This closes the battery bay in the belly of a toy car. It is opened at every charge, and EN IEC 62115 wants a tool to open it and a screw that can't get lost.

Datum: the middle of the bay on the belly's outer face, z into the car, mm. The bay opening is 57 (x) by 27 (y). Round it is a recess 1.3 deep, from x −30.3 to 32.7 and y ±15.3, whose sides lean 5°. Beyond its −x end are two windows at y ±7, each 6.6 wide, from z 1.3 to 3.1 and 2.4 deep. At (35,0) an M2.5 brass insert starts at z 8; the pocket below it is 8.4 wide and runs on to x 41.6.

The screw is bought: M2.5 × 10, head 5 wide and 2.1 high, thread on the last 4 mm only, 1.8 waist above. Nothing may stand proud. The cell weighs 19 g. 100,000 a year.

One screw and two hooks hold the plate at both ends. The recess is 2.4 mm longer than the bay's lap needs, so the door drops in and slides its tabs into the windows. It is an ABS injection moulding, 60.2 × 30.2 × 1.3 mm, with tabs 6 mm wide that reach 1.9 mm past the edge.

An ear at the other end stands 8 mm tall and meets the insert. Its counterbore is 2.2 mm deep and hides the 2.1 mm head. Above that is a 1.3 mm web with a 2.1 mm hole, between the 1.8 mm waist and the 2.5 mm thread. The screw cuts its way through once and can't fall out afterwards.

Above the web the bore opens to 2.9 mm for 4.5 mm, room for the whole 4 mm thread when it is undone, so the door slides free. Three shallow grooves give the thumb a grip.

The model, in build123d:

```python
"""Battery door. The screw is driven once through the narrow hole in the ear, and then stays in it."""

import math
from build123d import *

TRAY_WALL = 1.3  # tray and battery door
DRAFT = 1.0
DOOR_SCREW_D = 2.5
DOOR_SINK, DOOR_WEB, DOOR_KEEP_D, DOOR_EAR_H = 2.2, 1.3, 2.1, 8.0  # the web round the screw's waist, and over it room for the thread when it is undone
BAY_W = 28.5
BAY_L = 27.0
DOOR_LAP = 1.8
DOOR_SCREW_X = 35.0
DOOR_TABS = (-7.0, 7.0)
DOOR_TAB_W = 6.0
SUB = Mode.SUBTRACT


def point(axis, u, v, w):
    """A point of a sketch across that axis: (y, z) across x, (x, z) across y, (x, y) across z."""
    return {"x": (w, u, v), "y": (u, w, v), "z": (u, v, w)}[axis]


def ring(axis, points, at):
    return [point(axis, u, v, at) for u, v in points]


def rect(u0, u1, v0, v1):
    return [(u0, v0), (u1, v0), (u1, v1), (u0, v1)]


def lean(height, draft=DRAFT):
    return abs(height) * math.tan(math.radians(draft))


def inset(points, by):
    """The polygon with each side moved inward."""
    corners = [Vector(*p) for p in points]
    way = math.copysign(1, sum(a.cross(b).Z for a, b in zip(corners, corners[1:] + corners[:1])))
    normals = [Vector(0, 0, way).cross(b - a).normalized() for a, b in zip(corners, corners[1:] + corners[:1])]
    moved = [p + (m + n) * (by / (1 + m.dot(n))) for p, m, n in zip(corners, normals[-1:] + normals, normals)]
    return [(p.X, p.Y) for p in moved]


def faceted(*rings):
    """A loft of flat facets through polygons."""
    panes = [rings[0], rings[-1]]
    for low, high in zip(rings, rings[1:]):
        for k in range(len(low)):
            a, b, c, d = (Vector(p) for p in (low[k - 1], low[k], high[k], high[k - 1]))
            flat = abs((b - a).cross(c - a).normalized().dot(d - a)) < 1e-8
            panes += [(a, b, c, d)] if flat else [(a, b, c), (a, c, d)]
    return Solid(Shell([Face(Wire.make_polygon(p)) for p in panes])).fix()


def pad(axis, points, start, end, draft=0.0):
    """The polygon extruded from start to end, narrowing by the draft."""
    return faceted(ring(axis, points, start), ring(axis, inset(points, lean(end - start) and math.copysign(lean(end - start, abs(draft)), draft)), end))


def boss(axis, at, d, start, end, draft=0.0):
    """A round of diameter d at start, narrowing by the draft toward end."""
    plane, length = Plane(point(axis, *at, start), z_dir=point(axis, 0, 0, end - start)), abs(end - start)
    return Solid.make_cone(d / 2, d / 2 - lean(length, draft), length, plane) if draft else Solid.make_cylinder(d / 2, length, plane)


DOOR_W = BAY_W + DOOR_LAP - 0.2


def door_counterbore():
    return boss("z", (DOOR_SCREW_X, 0), 2 * DOOR_SCREW_D + 0.5, 0, DOOR_SINK, DRAFT)


x0, x1, half, ear, web = -DOOR_W, DOOR_W, BAY_L / 2 + DOOR_LAP - 0.2, (DOOR_SCREW_X, 0), DOOR_SINK + DOOR_WEB
with BuildPart() as door:
    add(pad("z", rect(x0, x1, -half, half), 0, TRAY_WALL, DRAFT))
    add([pad("z", rect(x1 - 1, DOOR_SCREW_X, -3.5, 3.5), 0, TRAY_WALL, DRAFT), boss("z", ear, 7.8, 0, web, DRAFT), boss("z", ear, 6.2, web, DOOR_EAR_H, DRAFT)])
    tab = [(1.6, -0.5), (1.6, 1.4), (-1.9, 1.4), (-1.9, 0.6), (-1.2, 0.2), (0, 0.2), (0, -0.5)]
    add([pad("y", [(x0 + u, TRAY_WALL + v) for u, v in tab], y - DOOR_TAB_W / 2, y + DOOR_TAB_W / 2) for y in DOOR_TABS])
    add([door_counterbore(), boss("z", ear, DOOR_KEEP_D, DOOR_SINK, web), boss("z", ear, DOOR_SCREW_D + 0.4, web, DOOR_EAR_H, -DRAFT)], mode=SUB)
    add([pad("z", rect(x, x + 1.2, -6, 6), 0, 0.3, 20) for x in (15, 18, 21)], mode=SUB)  # thumb grip

result = door.part
```
